This gear makes the middle reduction in a small 60:1 gear motor. It turns freely on a fixed, hardened 5 m6 axle at 265 rpm, in both directions.

Measure along the axle from the face of the output-side spacer. The motor-side spacer's face is at 12.5 mm. Both mates run on one parallel axle, 19.6 mm away, with straight 20° teeth:
- **Driver:** 16 teeth, module 0.7, shift +0.4, from 7.3 to 13.3 mm. Reduce 2.5:1. A wheel 26.1 mm across is fixed to the driver from 13.3 mm on, and floats with it.
- **Driven:** 35 teeth, module 0.8, shift -0.4, from 0.8 to 6.8 mm. Reduce 2.5:1 again.

Each mate can float 0.3 mm toward the output and 0.2 mm toward the motor.

The housing wall is 15.4 mm from the axle's centre. Beside the axle, a fixed bridge ends at 6.9 mm and the motor shaft starts at 13.3 mm.

Torque is 1.15 Nm, from 5.6 Nm at the output. Grease is for life, at 0 to 40 °C ambient. We need 5,000 a year.

Two 2.5:1 steps on one axle call for a 40-tooth wheel at module 0.7 and a 14-tooth pinion at module 0.8. I make them in one piece, so no joint carries the 1.15 Nm. Straight teeth and a single step suit pressing, so the part is sintered steel, hardened, with its bore honed afterwards to 5.05 mm. That leaves about 0.04 mm of running clearance.

The pinion carries 1,150 / 5.6 = 205 N. Over the mate's 6 mm face at module 0.8 that is 43 MPa before the tooth-form factor. A +0.4 shift avoids undercutting its 14 teeth, and -0.4 on the wheel keeps the 19.6 mm centres.

The pinion is 7.5 mm wide, so it covers its 6 mm mate wherever either one floats. The wheel is only 4.5 mm wide. It stays at least 0.6 mm from the bridge, 0.8 mm from the motor shaft and 0.5 mm from the wheels on the mates' axle. The 12 mm total length leaves 0.5 mm of end play.

CAD program (CadQuery, mm):

```python
"""Second gear.

z points to the motor from the pinion's end face, which floats 0 to 0.5 mm from the output-side spacer's face.
"""

from math import acos, atan, cos, degrees, pi, radians, sin, tan
import cadquery as cq

STAGES = [(0.5, 12, 48, 20), (0.7, 16, 40, 0), (0.8, 14, 35, 0), (0.8, 15, 36, 0)]  # module, pinion, wheel, helix
PINION_W, WHEEL_W = (6, 6, 7.5, 12), (6, 4.5, 6, 10)
SHIFT, BACKLASH = 0.4, 0.04  # plus on pinions and minus on wheels; off each tooth
GEAR_BORE = 5.05


def polar(r, angle):
    return r * cos(radians(angle)), r * sin(radians(angle))


def tip_d(stage, pinion):
    m, z1, z2, helix = STAGES[stage]
    return m * ((z1 if pinion else z2) / cos(radians(helix)) + 2 + 2 * (SHIFT if pinion else -SHIFT))


def gear_outline(stage, pinion, backlash=BACKLASH):
    """The pinion or the wheel of a stage: 20 degree involute teeth with round roots."""
    m, z1, z2, helix = STAGES[stage]
    z, shift = (z1, SHIFT) if pinion else (z2, -SHIFT)
    lean, pressure = radians(helix), radians(20)
    across = atan(tan(pressure) / cos(lean))
    pitch, tip = m * z / 2 / cos(lean), tip_d(stage, pinion) / 2
    base, root = pitch * cos(across), tip - 2.25 * m
    half = (pi / 2 + 2 * shift * tan(pressure) - backlash / m) / z + tan(across) - across
    foot = max(base, root + 0.3 * m)
    radii = [foot + (tip - foot) * k for k in (0, 0.15, 0.4, 0.7, 1)]
    flank = [(r, degrees(half - tan(acos(base / r)) + acos(base / r))) for r in radii]
    outline = cq.Workplane("XY").moveTo(*polar(foot, -flank[0][1]))
    for at in (360 * k / z for k in range(z)):
        rise = [polar(r, at - a) for r, a in flank]
        fall = [polar(r, at + a) for r, a in reversed(flank)]
        outline = (
            outline.spline(rise[1:], includeCurrent=True)
            .threePointArc(polar(tip, at), fall[0])
            .spline(fall[1:], includeCurrent=True)
            .threePointArc(polar(root, at + 180 / z), polar(foot, at + 360 / z - flank[0][1]))
        )
    return outline.close()


def teeth(stage, pinion):
    """The toothed part of a pinion or wheel, from z = 0."""
    m, z1, z2, helix = STAGES[stage]
    z, hand, width = (z1, 1, PINION_W[stage]) if pinion else (z2, -1, WHEEL_W[stage])
    outline = gear_outline(stage, pinion)
    if helix:
        return outline.twistExtrude(width, hand * degrees(2 * width * sin(radians(helix)) / (m * z)))
    return outline.extrude(width)


stage = 1

result = (
    teeth(stage + 1, True)
    .union(teeth(stage, False).translate((0, 0, PINION_W[stage + 1])))
    .faces(">Z")
    .workplane(origin=(0, 0, 0))
    .hole(GEAR_BORE)
)
```
